An oil damper for a small truck needs a part that closes the rod's end of its cylinder, guides the rod and holds the seal in. 40,000 are used a year.

Datum: the cylinder's end face; depths run inward.
- Rod: 3.0 mm, ground stainless steel, with a 14 mm stroke.
- Cylinder: aluminium, with an M8 × 0.5 thread to a depth of 4.2 mm, then a 7.5 mm bore to a rim at 5.0 mm. Inside the rim, a pocket of 5.6 mm holds a 3 × 1.5 mm O-ring.
- At full stroke the spring seat's well, 9.5 mm wide, comes up round whatever stands outside the cylinder. A rubber ring of 6 mm on the rod then pushes on it.
- Push: up to 90 N, from a 60 N landing on one wheel with the linkage's ratio of 1.5.
- Oil inside, dust outside. It must unscrew to change the seal.

Brass slides well on a steel rod and cuts cleanly, so guide, thread and head are one piece, turned from 8 mm hexagon bar in one set-up. The bar's own flats remain as the spanner head. It measures 9.24 mm over its corners and so enters the 9.5 mm well.

The bore is 3.1 mm, which gives the rod 0.05 mm a side over a guided length of 6.4 mm.

From under the head to the nose it is 5.1 mm long, against a socket 5.0 mm deep. The nose therefore seats on the rim of the O-ring's pocket and closes it, and the head stays 0.1 mm off the cylinder. The seal's room then depends on the cylinder alone, and not on how hard the guide is tightened.

The thread runs from 0.8 to 3.3 mm at full height, five turns, with a relief under the head. The 90 N push presses the nose onto the rim and doesn't load the thread. The nose's end is 6.8 mm across and the pocket 5.6 mm, so 11.7 mm² carry it at 7.7 MPa. The rubber ring lands on the flat outer face of the head.

The part in OpenSCAD (millimetres):

```openscad
// Rod guide. z runs from under its head to its nose, which is screwed tight onto the rim of the O-ring's pocket.

$fn = 96;
eps = 0.01;

LEAD = 0.3;  // lead-in chamfers
SOCKET_DEPTH = 5;
GUIDE_D = 8;
GUIDE_L = SOCKET_DEPTH + 0.1;
GUIDE_NOSE = 7.4;
GUIDE_RELIEF = 0.8;
GUIDE_THREAD = 3.6;
GUIDE_HEAD = 1.3;
ROD_HOLE = 3.1;

module hexagon(across) {
    circle(r = across / 2 / cos(30), $fn = 6);
}

r = GUIDE_D / 2;
nose = GUIDE_NOSE / 2;

difference() {
    union() {
        translate([0, 0, -GUIDE_HEAD])
            linear_extrude(GUIDE_HEAD)
                hexagon(GUIDE_D);

        // (radius, z) corners, to revolve about z.
        rotate_extrude()
            polygon([
                [0, 0], [nose, 0], [nose, GUIDE_RELIEF], [r, GUIDE_RELIEF],
                [r, GUIDE_THREAD - r + nose], [nose, GUIDE_THREAD],
                [nose, GUIDE_L - LEAD], [nose - LEAD, GUIDE_L], [0, GUIDE_L]
            ]);
    }

    translate([0, 0, -GUIDE_HEAD - eps])
        cylinder(h = GUIDE_HEAD + GUIDE_L + 2 * eps, d = ROD_HOLE);
}
```
